At the front of a pump, a thrust bearing locates the shaft, and a lip seal closes the housing. This part lies between them and passes the shaft's outward thrust on to the seal's steel case. Datum: the front face of the bearing's outer race.

- Housing bore: 42 mm.
- Race: standing still, 41.7 mm across.
- A circlip on the shaft, just in front of the race, fills the first 1.25 mm. It turns at up to 3,600 rpm and sweeps 33 mm. Nothing may touch it.
- Seal: its steel rim, 38 to 41 mm across, starts 1.8 mm from the datum.
- Thrust: about 100 N from the case pressure of 2 bar on the 25 mm shaft.
- 6,000 a year.

The circlip decides the shape. It spins in the same space, so the part is a ring around it: a 35 mm bore clears its sweep by 1 mm all round, and 1.5 mm of thickness keeps the seal 0.25 mm away from it. The room is 1.8 mm, so 0.3 mm of end play remains.

Outside, 41.8 mm drops into the 42 bore and stays centred. The ring covers the whole of the seal's rim, where 100 N on 186 mm² is about 0.5 N/mm².

So little load needs no special steel. The washer is blanked from DC01 sheet of finished thickness, and needs no grinding with that much end play. Tumbling takes off the burr, which could otherwise scratch the bore on the way in.

CAD program (CadQuery, mm):

```python
"""Seal washer."""

import cadquery as cq

SEAL_WASHER = (35, 41.8, 1.5)


def ring(bore, outside, height):
    return cq.Workplane("XY").circle(outside / 2).circle(bore / 2).extrude(height)


result = ring(*SEAL_WASHER)
```
